Each folding propeller blade swings on a pin, and the pin takes its whole pull: 3800 N at 2000 rpm. There are sixteen on a drone, so we need 800,000 a year.

Datum: the top face of the cast aluminium hub disc. Its bore is 12.00 mm and 4.8 mm deep; below it a recess 16.6 mm across goes down another 2.2 mm to the motor. Above the datum comes a stack of washers and blade, 22.4 mm high. The blade's middle lies at 11.2 mm and its bore is 12.2 mm. On top lies a plate 4 mm thick with a 9 mm hole, which ties the two pins of a propeller together. An M5 screw, reaching 8.6 mm below the pin's upper end, must hold the plate down without drawing the pin out of the disc.

It works in rain and chemicals.

Held in the disc alone, the pin would bend with 3800 N × 11.2 mm = 43 N m. On 12 mm that is 250 MPa, and 304 yields at 215. So it also bears in the upper plate. Supported at both ends, it sees about 100 MPa.

A spigot of 8.97 mm fits the plate's hole with 0.03 mm of play. It is 3.8 mm long, 0.2 less than the plate, so the screw clamps the plate on the pin's shoulder. The seat in the disc is 12.02 mm, a light press. The journal is 11.98 mm, so the blade turns freely.

A head 16 mm across and 2 mm thick bears under the disc and takes the screw's pull. The M5 thread is 10 mm deep, and its drill stops above the blade's middle, where bending peaks.

At 800,000 a year the blank is cold-headed. Seat, journal and spigot are then ground together, which keeps them in line.

The part in FreeCAD (millimetres):

```python
"""Pivot pin, head down on the Z axis. The datum, the top face of the hub disc, lies at z = 114 (PAD_TOP)."""

import FreeCAD as App
import Part
from FreeCAD import Vector

Z = Vector(0, 0, 1)
PITCH = {3: 0.5, 4: 0.7, 5: 0.8, 6: 1.0, 8: 1.25, 10: 1.0, 33: 1.5}  # ISO 261 coarse; M10 and M33 are fine
POST_D = 12
PAD_TOP = 114
PIN_HEAD, PIN_SEAT, PIN_PRESS, PIN_SPIGOT = (16, 2), 109.2, 0.02, (9, 3.8)  # steel pivots, carried at both ends
RUBBER_T = 2
PTFE_T = 1
BLADE_ROOT_T = 17
RUBBER_SQUEEZE = 0.3  # with the clamp down on the pins; it gives the blades their friction
BLADE_Z = PAD_TOP + RUBBER_T - RUBBER_SQUEEZE + PTFE_T + BLADE_ROOT_T / 2
POST_TOP = 2 * BLADE_Z - PAD_TOP


def turned(profile):
    """A profile of (radius, z) revolved about Z."""
    points = [Vector(r, 0, z) for r, z in profile]
    face = Part.Face(Part.makePolygon(points + points[:1]))
    return Part.makeSolid(face.revolve(Vector(0, 0, 0), Z, 360))


def tapped(at, along, d, length):
    """A blind tapped hole, drilled three pitches deeper: what the drill and tap take away."""
    r, depth = (d - PITCH[d]) / 2, length + 3 * PITCH[d]
    tool = turned([(0, -1), (d / 2, -1), (d / 2, length), (r, length), (r, depth), (0, depth + 0.6 * r)])
    tool.Placement = App.Placement(at, App.Rotation(Z, along))
    return tool


PIN_HOLE = tapped(Vector(0, 0, POST_TOP + PIN_SPIGOT[1]), -Z, 5, 10)


def pivot_pin_profile():
    (head, head_t), (spigot, spigot_l), press, r = PIN_HEAD, PIN_SPIGOT, (POST_D + PIN_PRESS) / 2, POST_D / 2 - 0.01
    tip, top = spigot / 2 - 0.015, POST_TOP + spigot_l
    return [(0, PIN_SEAT - head_t), (head / 2, PIN_SEAT - head_t), (head / 2, PIN_SEAT), (press, PIN_SEAT), (press, PAD_TOP), (r, PAD_TOP + 0.5), (r, POST_TOP - 0.3), (r - 0.3, POST_TOP),
            (tip, POST_TOP), (tip, top - 0.4), (tip - 0.4, top), (0, top)]


pin = turned(pivot_pin_profile()).cut(PIN_HOLE)

result = pin
Part.show(result)
```
